Front half of a toy's swinging right leg; 200,000 a year. Datum: hip axis at the parting; X outward, Z up, depths forward.

- Hip: 3 mm pin between bosses, the front one at 7.3.
- Drive: a 3.6 mm peg at (−11.5, 0.7), depth 4 to 10 with a tapered tip to 2.4, drops 8 mm and swings the leg 36° outward; it pushes with 41 N at most.
- Hood on the torso: 15.3 mm radius, with a slot 7.3 deep. No finger may enter it at any angle.
- Axle: 2 mm at (15.2, −52.5), end at 21. Wheel: 21 mm across, outer face at 18.4.
- Pawl: 2 mm trunnion at (21.2, −40.1), from 1.5 to 4.5.
- Heel cover: 2 mm studs at (7.7, −34.3) and (29.5, −53.6), from 12.2.
- Ankle cap: glued on, two 1.8 mm pegs, 7.8 mm apart, about (15.8, −49.8); 90 N pull.
- Rear half: its 2.3 mm tapping screws arrive at (15, −19.5), (36, −34) and (51, −50.5), depths 4, 5 and 0.

Every axis runs front to back, so one ABS moulding can carry all the seats along its draw. The wall is 1.4 mm.

A forked lever reaches inward to the peg. Its slot is 3.9 mm wide, open at the end, because the peg moves in a straight line while the leg turns.

A drum of 14.1 mm radius round the hip fills the hood's slot through the whole swing. Between drum and thigh the neck has to be slim, 7 mm deep on this side, so its side walls grow to about 2.4 mm and ribs carry them on into drum and thigh, against a sideways pull on the boot.

The axle runs in a 2.2 mm bore that starts at 18.6 mm, just past the wheel. The wheel's notch takes away what would support the ankle, so an arch and a thicker wall carry the cap's face there.

Tubes take the pawl and the heel's studs, and three bosses the screws. A rebate receives the rear half's lip.

The part in CadQuery (millimetres):

```python
"""Right leg front.

Drawn as a left leg about the hip axis, with X outward, Y to the rear and Z up; the mirroring at the end turns outward to -X.
HIP and LEG_PEG are measured from the toy's middle and the floor.
"""

import math
from itertools import pairwise
import cadquery as cq

LEFT, RIGHT = 1, -1
LIMB_WALL = 1.4
STEP, LIP_H = 0.7, 0.8  # in every seam the rear half's lip enters the front half, so far under the skin
PAST = LIP_H + 0.7  # an opening in a seam reaches this far past the parting
RIB = 1.2
SKIN_DRAFT, DRAFT, POST_DRAFT, PIN_DRAFT = 1.5, 1, 0.8, 0.6
GAP = 0.1  # round a piece that is trapped
PLAY = 0.3  # between mouldings that move
LEAD_IN = 0.5
FAR = 45  # beyond every skin
PILOT_D = 1.9  # the pilot at its mouth
BOSS_D = 5
HIP = (21, 63)
STROKE = 8  # of the slider
LEG_PEG = (9.5, 63.7)
PEG_D = 3.6
LEVER_Y = (-10, -4)
LEG_LEVER_ROOT = 9
ROOT = 7  # half the thickness of a limb where it enters the torso
HIP_HOOD = (15.3, 22)
HIP_PIN_D = 3
HIP_STOP_ANGLE = -135
HIP_STOP_T = 2
THIGH_ANGLE, BOOT_ANGLE, SOLE_ANGLE = 38, 18, 4
HIP_HEAD_R, HIP_NECK_HALF, HIP_NECK_L = 8.3, 9, 22
DRUM_R, DRUM_TOP, DRUM_CORNER = 14.1, 10, 7.3  # the drum shuts the hood's slot at every angle, so that no finger gets in
CUFF_R, CUFF_STEP = (HIP_HOOD[0] + 0.8, 18.8), 0.9  # the thigh's sunk rim round the hood
THIGH = [(-36, -7, 14, 12, 2.3, 2.3), (-30.5, -10.5, 15.3, 13.5, 2.3, 2.3), (-28, -14, 17.5, 16, 2.3, 2.3), (-23.5, -17.6, 19.6, 18.3, 2.3, 2.3), (-17.5, -17.2, 19.4, 18, 2.3, 2.3),
         (-12, -12, 17.2, 15.5, 2.3, 2.3), (-9.7, -8, 15, 13, 2.3, 2.3)]
BOOT = [(-61, -3, 28.5, 18.8, 6, 2.6), (-58.5, -8.3, 31.5, 20.5, 8, 2.6), (-53, -10.8, 32.8, 21.2, 9, 2.6), (-43, -10.8, 32.7, 20.8, 8, 2.6), (-31.5, -8.6, 31.7, 19, 4.5, 2.5),
        (-27, -6.2, 30, 16.7, 3.3, 2.4), (-25.3, -2, 27, 13.7, 2.8, 2.3)]
SOLE_AT = (24, -59.8)
SOLE = [(0, -4, 39, 17.6, 4, 2.6), (1, -4, 40, 18.4, 4, 2.6), (3.2, -4, 40, 18.4, 4, 2.6), (4.4, -4, 38, 16.6, 4, 2.6)]
FOOT = [(0.2, -7, 38, 16.8, 4, 2.5), (4.5, -7, 38.8, 17.3, 4, 2.5), (9, -6, 36.8, 16, 3.5, 2.4), (14, -3, 32.2, 13.2, 3, 2.3), (18.3, 0, 26.3, 9.5, 2.5, 2.1), (20.8, 4, 20, 5, 2.2, 2)]
ANKLE, ANKLE_R, ANKLE_PLATE, ANKLE_FACE = (15.8, -50.8), 9.4, 21.4, 23.2
CAP_R, CAP_PEG_X, CAP_PEG_D = 6.2, 3.9, 1.8
WHEEL_R = 10.5
WHEEL_W = 4.5
WHEEL_Y = 14.6
TRACK_Y = 1  # the wheels' middle lies this far back, under the cells' weight
WHEEL_ROOM = WHEEL_Y + WHEEL_W + 0.5
AXLE = (15.2, WHEEL_R - HIP[1])
AXLE_D = 2
LEG_SCREWS = [(15, -19.5, -4), (36, -34, -5), (51, -50.5, 0)]
THIGH_RIB_X, THIGH_RIB_Z = 8.2, [(-25, -3), (-35, -3)]  # they carry the neck's walls on into the drum and the thigh, the outer one over the knee
HIP_NECK_WALL, HIP_NECK_Z = 2.4, (-20, -7.5)  # the neck is thicker between drum and thigh, against a sideways pull on the boot
NECK_WEB_END = -20.2  # a third web, from the hip to the first screw
PAWL_AT = (-6, 12.4)
RATCHET_W = 4
PAWL_W = RATCHET_W + 1
HEEL_LUGS, HEEL_HALF = [(-7.5, 18.2), (14.3, -1.1)], 12.2  # from the axle
TRUNNION_D = 2


def slope(angle):
    return math.tan(math.radians(angle))


def at(x, z, angle=0):
    """A place in the front view, turned anticlockwise by angle."""
    return cq.Location((x, 0, z), (0, 1, 0), -angle)


def fair(rows, count=240):
    """Many rows at even steps, on curves that pass through the given ones and never overshoot them."""
    steps = [math.hypot(b[0] - a[0], max(abs(v - u) for u, v in zip(a[1:4], b[1:4]))) for a, b in pairwise(rows)]
    rates = [[(v - u) / h for u, v in zip(a, b)] for (a, b), h in zip(pairwise(rows), steps)]
    slopes = [rates[0], *([2 * p * q / (p + q) if p * q > 0 else 0 for p, q in zip(a, b)] for a, b in pairwise(rates)), rates[-1]]
    out = []
    for i in range(count + 1):
        s, k = i * sum(steps) / count, 0
        while k < len(steps) - 1 and s > steps[k]:
            s, k = s - steps[k], k + 1
        t, h = s / steps[k], steps[k]
        out.append([(1 + 2 * t) * (1 - t) ** 2 * a + t * (1 - t) ** 2 * h * p + t * t * (3 - 2 * t) * b + t * t * (t - 1) * h * q
                    for a, b, p, q in zip(rows[k], rows[k + 1], slopes[k], slopes[k + 1])])
    return out


def section(z, x0, x1, depth, n0, n1, tilt):
    """Half a superellipse from x1 round to x0. It leans in and tilts as it leaves the parting: that is the skin's draft."""
    mid, half, count = (x0 + x1) / 2, (x1 - x0) / 2, 16
    lean = min(slope(SKIN_DRAFT) * depth, half / 3)
    turns, points = [math.pi * k / count for k in range(count + 1)], []
    for turn in turns:
        c, s = math.cos(turn), round(math.sin(turn), 12)
        n = n1 if c > 0 else n0
        r = (abs(c) ** n + s**n) ** (-1 / n)
        points.append(cq.Vector(mid + (half - lean * r * s) * r * c, -depth * r * s, z + tilt * depth * r * s))
    ways = [cq.Vector(-lean, -way * depth, way * tilt * depth) for way in (1, -1)]
    return cq.Edge.makeSpline(points, tangents=ways, parameters=turns, scale=False)


def skin(rows, inset, place):
    """The smooth body through rows, in front of the parting, with its faces moved in by inset."""
    fine, wires = fair(rows), []
    count = 4 * (len(rows) // 2) + 4
    low, high = fine[0][0], fine[-1][0]
    for row in fine[:: (len(fine) - 1) // count]:
        share = (row[0] - low) / (high - low)
        z, (x0, x1, depth) = row[0] + inset * (1 - 2 * share), row[1:4]
        if inset:  # the envelope of a ball that rolls along the profiles
            near = [(r, math.copysign(math.sqrt(max(inset**2 - (r[0] - z) ** 2, 0)), inset)) for r in fine if abs(r[0] - z) <= abs(inset) + 1e-9]
            pick = min if inset > 0 else max
            x0, x1, depth = (way * pick(way * r[i] - d for r, d in near) for i, way in ((1, -1), (2, 1), (3, 1)))
        curve = section(z, x0, x1, depth, *row[4:], slope(SKIN_DRAFT) * (1 - 2 * share))
        wires.append(cq.Wire.assembleEdges([curve, cq.Edge.makeLine(cq.Vector(x0, 0, z), cq.Vector(x1, 0, z))]))
    return cq.Solid.makeLoft(wires).moved(place)


def band(circles, y):
    """The wire that runs anticlockwise round circles (x, z, radius); a negative radius is an inside corner."""
    normals = []
    for (x0, z0, r0), (x1, z1, r1) in pairwise([*circles, circles[0]]):
        normals.append(math.atan2(z1 - z0, x1 - x0) - math.acos((r0 - r1) / math.hypot(x1 - x0, z1 - z0)))

    def on(c, a):
        return cq.Vector(c[0] + c[2] * math.cos(a), y, c[1] + c[2] * math.sin(a))

    edges = []
    for k, circle in enumerate(circles):
        start, end = normals[k - 1], normals[k]
        sweep = (end - start) % math.tau - (math.tau if circle[2] < 0 else 0)
        edges.append(cq.Edge.makeThreePointArc(on(circle, start), on(circle, start + sweep / 2), on(circle, end)))
        edges.append(cq.Edge.makeLine(on(circle, end), on(circles[(k + 1) % len(circles)], end)))
    return cq.Wire.assembleEdges(edges)


def outline(corners, y, grow=0):
    """The wire through corners (x, z, radius), which run anticlockwise, moved outward by grow."""
    circles = []
    for before, (x, z, r), after in zip([corners[-1], *corners], corners, [*corners[1:], corners[0]]):
        a = cq.Vector(x - before[0], z - before[1], 0).normalized()
        b = cq.Vector(after[0] - x, after[1] - z, 0).normalized()
        bulge = math.copysign(1, a.cross(b).z)
        radius = bulge * max(r + bulge * grow, 0.2)
        reach = (grow - radius) / (1 + a.dot(b))
        circles.append((x + (a.y + b.y) * reach, z - (a.x + b.x) * reach, radius))
    return band(circles, y)


def oblong(x0, x1, z0, z1, radius=0.3):
    return [(x0, z0, radius), (x1, z0, radius), (x1, z1, radius), (x0, z1, radius)]


def prism(corners, y0, y1, grow=0, draft=DRAFT):
    """An outline drawn from y0 to y1; it narrows on the way by draft (a negative one widens it)."""
    return cq.Solid.makeLoft([outline(corners, y0, grow), outline(corners, y1, grow - slope(draft) * abs(y1 - y0))], True)


def hull(circles, y0, y1, draft=DRAFT):
    """The same for the shape round some circles."""
    ends = ((y0, 0), (y1, -slope(draft) * abs(y1 - y0)))
    return cq.Solid.makeLoft([band([(x, z, r + g) for x, z, r in circles], y) for y, g in ends], True)


def turned(profile, x=0, z=0):
    """A profile of (radius, y), turned about the line along Y through x, z."""
    body = cq.Workplane("XY").polyline(profile).close().revolve(360, (0, 0, 0), (0, 1, 0))
    return body.val().moved(at(x, z, 100))


def post(x, z, y0, y1, d, draft=POST_DRAFT):
    """A round post of diameter d at y0, which narrows toward y1 by draft (a negative one widens it)."""
    return turned([(0, y0), (d / 2, y0), (d / 2 - slope(draft) * abs(y1 - y0), y1), (0, y1)], x, z)


def socket(x, z, y0, y1, d, bore):
    """A tube with its mouth at y0, which has a lead-in, and its root at y1."""
    lead = math.copysign(0.3, y1 - y0)
    return turned([(bore / 2, y0 + lead), (bore / 2 + 0.3, y0), (d / 2, y0), (d / 2 + slope(POST_DRAFT) * abs(y1 - y0), y1),
                   (bore / 2 - slope(PIN_DRAFT) * abs(y1 - y0), y1)], x, z)


def boss(x, z, y):
    """A screw boss that stands on the front wall and ends at y."""
    return socket(x, z, y, -FAR, BOSS_D, PILOT_D)


def swung(x, z, angle):
    """A point of the front view, turned anticlockwise about the origin."""
    c, s = math.cos(math.radians(angle)), math.sin(math.radians(angle))
    return x * c - z * s, x * s + z * c


def lever(pivot, peg, root):
    """The forked lever from a limb's axis to its peg on the slider, as it lies at rest; out to root it stands on the parting."""
    dx, dz = peg[0] - pivot[0], peg[1] - pivot[1]
    near, far = abs(dx) - 0.3, max(math.hypot(dx, dz), math.hypot(dx, dz - STROKE))
    slot = (PEG_D + PLAY) / 2
    fork = (
        cq.Workplane(obj=hull([(6.3, 0, 4.6), (far + 0.2, 0, slot + 2)], 0, 0.4 - ROOT))
        .union(hull([(near, 0, slot + 1.9), (far + 0.2, 0, slot + 1.8)], 0.4 - ROOT, LEVER_Y[0]))
        .cut(hull([(near, 0, slot), (far + 8, 0, slot)], LEVER_Y[1] + 0.1, LEVER_Y[0], draft=-PIN_DRAFT))
        .cut(hull([(near, 0, slot - GAP), (far + 8, 0, slot - GAP)], LEVER_Y[0] + LEAD_IN + GAP, LEVER_Y[0] - GAP, draft=-45))  # lead-in
        .cut(prism(oblong(far + 1.3, far + 10, -8, 8), 0, LEVER_Y[0], draft=-PIN_DRAFT))
        .cut(prism(oblong(root, 35, -6, 6), 0, LEVER_Y[1]))
    )
    return fork.val().moved(at(0, 0, math.degrees(math.atan2(dz, dx))))


def from_axle(x, z):
    return AXLE[0] + x, AXLE[1] + z


def leg_root(inset):
    """Head, neck and drum of the leg, between the hip's two bosses."""
    depth, end = inset - ROOT, [(*swung(r, HIP_STOP_T / 2 + GAP, HIP_STOP_ANGLE), 0.3) for r in (0, 20)]
    sector = prism([*end, (20, -20, 1), (20, DRUM_TOP, 1), (DRUM_CORNER, DRUM_TOP, 0.6), (2, 2.7, 0.3)], 0, depth, -inset, PIN_DRAFT)
    head = post(0, 0, 0, depth, 2 * (HIP_HEAD_R - inset), DRAFT)
    drum = post(0, 0, 0, depth, 2 * (DRUM_R - inset), DRAFT).intersect(sector)
    neck = prism(oblong(-HIP_NECK_HALF, HIP_NECK_HALF, -HIP_NECK_L, -4, 1), 0, depth, -inset).moved(at(0, 0, THIGH_ANGLE))
    return head.fuse(drum, neck)


def leg_form(inset=0):
    """The front half of the left leg."""
    plate, face = inset - ANKLE_PLATE, inset - ANKLE_FACE
    ankle = turned([(0, 0), (ANKLE_R + 0.3 - inset, 0), (ANKLE_R - inset, plate + 1.6), (ANKLE_R - 0.6 - inset, plate + 0.5), (ANKLE_R - 1.6 - inset * 0.6, plate),
                    (CAP_R + 0.6 - inset * 0.4, face), (0, face)], *ANKLE)
    cuff, thigh = (
        skin(THIGH, inset + sunk, at(0, 0, THIGH_ANGLE)).cut(post(0, 0, 0, -FAR, 2 * (radius + inset), -3))
        for radius, sunk in zip(CUFF_R, (CUFF_STEP, 0))
    )  # the thigh hugs the hood
    form = (
        cq.Workplane(obj=cuff)
        .union(thigh)
        .union(leg_root(inset))
        .union(skin(BOOT, inset, at(0, 0, BOOT_ANGLE)))
        .union(skin(FOOT, inset, at(*SOLE_AT, SOLE_ANGLE)))
    )
    if not inset:
        form = form.union(skin(SOLE, 0, at(*SOLE_AT, SOLE_ANGLE)))
    return form.union(ankle)


def notch_outline():
    r = WHEEL_R + 0.8
    return [(-20, -15, 1), (r, -15, 1), (r, r, r - 1), (-4.7, r, r - 1), (-10, 6, 0.5), (-20, 6, 1)]


def wheel_notch():
    return prism(notch_outline(), TRACK_Y - WHEEL_ROOM, PAST, 0, -DRAFT).moved(at(*AXLE))


def rebate():
    """The band of the rim between two insets of the form, drawn from the parting toward the front; the neck keeps its full wall."""
    outer, inner = (leg_form(inset).faces(">Y").vals() for inset in (STEP, LIMB_WALL + GAP))
    depth = cq.Vector(0, -LIP_H - GAP, 0)
    rings = [cq.Solid.extrudeLinear(ring, depth) for face in outer for ring in face.cut(*inner).Faces()]
    neck = prism(oblong(-HIP_NECK_HALF - 1.5, HIP_NECK_HALF + 1.5, *HIP_NECK_Z), PAST, -PAST, 0, 0).moved(at(0, 0, THIGH_ANGLE))
    return cq.Compound.makeCompound(rings).cut(neck)


def leg_room():
    """The hollow of the leg, less all that stands in it."""
    thigh = at(0, 0, THIGH_ANGLE)
    features = [post(0, 0, 0, -FAR, HIP_PIN_D + 3, -POST_DRAFT), *(boss(*screw) for screw in LEG_SCREWS)]
    features.append(socket(*AXLE, TRACK_Y - WHEEL_ROOM, -FAR, 4.6, AXLE_D + 0.2))
    features += [socket(*from_axle(hand * PAWL_AT[0], PAWL_AT[1]), TRACK_Y - (PAWL_W / 2 + PLAY), -FAR, 4.2, TRUNNION_D + 0.25) for hand in (LEFT, RIGHT)]  # the right leg's pawl takes the outer one
    features += [socket(*from_axle(*lug), -(HEEL_HALF + GAP), -FAR, 4.2, TRUNNION_D + 0.25) for lug in HEEL_LUGS]
    features += [prism(oblong(x - 0.5, x + 0.5, *ends), 0, -FAR, draft=-PIN_DRAFT).moved(thigh) for x, ends in zip((-THIGH_RIB_X, THIGH_RIB_X), THIGH_RIB_Z)]
    rib = prism(oblong(HIP_NECK_HALF - HIP_NECK_WALL - GAP, THIGH_RIB_X, *HIP_NECK_Z, 0.6), 0, -FAR, draft=-PIN_DRAFT)
    features += [rib.moved(thigh), rib.mirror("YZ").moved(thigh)]
    features.append(prism(oblong(-0.6, 0.6, NECK_WEB_END, -2), 0, -FAR, draft=-PIN_DRAFT).moved(thigh))
    # an arch and a thicker wall carry the ankle where it hangs over the wheel
    arch = prism(notch_outline(), -HEEL_HALF - PLAY, -FAR, RIB + 2 * GAP, -POST_DRAFT).moved(at(*AXLE))
    pad = post(*ANKLE, TRACK_Y - WHEEL_ROOM + PLAY, -FAR, 2 * ANKLE_R + 9, -DRAFT)
    features += [shape.cut(post(*ANKLE, 0, -FAR, 2 * ANKLE_R - 2.2)) for shape in (arch, pad)]
    return leg_form(LIMB_WALL).val().cut(*features).clean()


shell = (
    leg_form()
    .union(lever(HIP, LEG_PEG, LEG_LEVER_ROOT))
    .cut(leg_room())
    .cut(rebate())
    .cut(wheel_notch())
    .cut(post(0, 0, 0, -FAR, HIP_PIN_D + 0.3, PIN_DRAFT))
)
for hand in (LEFT, RIGHT):
    shell = shell.cut(post(ANKLE[0] + hand * CAP_PEG_X, ANKLE[1] + 1, TRACK_Y - WHEEL_ROOM, -FAR, CAP_PEG_D + 2 * GAP, 0))

result = shell.mirror("YZ")
```
